- A hydraulic power pack of 10.8 kg has to stand clear of the steel deck of a pallet truck; this part carries it.
- Datum: the deck's top face, and the pack's vertical mounting face.
- The pack has two M10 threads in that face, 60 mm apart on a level line 198 mm above the deck. Its block is 110 mm wide there and reaches from 173 to 223 mm.
- Its tank hangs below the block, 1 mm ahead of the mounting face, so nothing may stand ahead of that face.
- Behind the face, 74 mm is free on the pack's inner side, up to a bundle of cables. On its outer side a cable grommet in the deck stands 62 mm back.
- Load: jolts of 3 g in any direction; the centre of mass is about 246 mm above the deck.
- 150 a year, indoors.

A jolt of 3 g is 318 N, which gives 78 N m at the deck. A flat 6 mm plate, 135 mm wide, has a modulus of only 810 mm³ there. It would see 97 MPa and shake with the pump.

One bend cures this. A flange reaches 70 mm back from the mounting face, into the free room, and brings the modulus to about 8,100 mm³ and the bending stress to about 12 MPa, as an angle with its flange at one edge also bends sideways. The load acts 82 mm beside the flange, and this twist adds about 11 MPa of shear. S235 yields at 235 MPa. The front stays flat, so the tank keeps its 1 mm.

The bracket is laser-cut from 6 mm S235, bent once to an inside radius of 8 mm, and welded upright to the deck. It is 223 mm high, level with the top of the pump block. Two 11 mm holes give the M10 screws room to align, and the screws go in from behind.

CAD program (CadQuery, mm):

```python
"""Pump bracket, in the truck's coordinates: the deck's top face is at z = 377 and the pack's mounting face at x = 375, with the pack toward +x and its inner side toward +y."""

import cadquery as cq

DECK_Z = 365
DECK_T = 12
DECK_TOP = DECK_Z + DECK_T
PUMP = (430, -275)
PUMP_Z = 575
PUMP_FACE = 375
PUMP_PITCH = 60

T = 6
BEND = 8  # inner radius
SIDE = PUMP[1] + 85

bracket = (
    cq.Workplane("XY", origin=(0, 0, DECK_TOP))
    .polyline([
        (PUMP_FACE, PUMP[1] - 50),
        (PUMP_FACE, SIDE),
        (PUMP_FACE - 70, SIDE),
        (PUMP_FACE - 70, SIDE - T),
        (PUMP_FACE - T, SIDE - T),
        (PUMP_FACE - T, PUMP[1] - 50),
    ])
    .close()
    .extrude(PUMP_Z + 25 - DECK_TOP)
)
middle = (DECK_TOP + PUMP_Z + 25) / 2
bracket = bracket.edges(cq.selectors.NearestToPointSelector((PUMP_FACE, SIDE, middle))).fillet(BEND + T)
bracket = bracket.edges(cq.selectors.NearestToPointSelector((PUMP_FACE - T, SIDE - T, middle))).fillet(BEND)

holes = (
    cq.Workplane("YZ", origin=(PUMP_FACE, 0, 0))  # sketches in (y, z)
    .pushPoints([(PUMP[1] + PUMP_PITCH / 2, PUMP_Z), (PUMP[1] - PUMP_PITCH / 2, PUMP_Z)])
    .circle(11 / 2)
    .extrude(-8)
)

result = bracket.cut(holes)
```
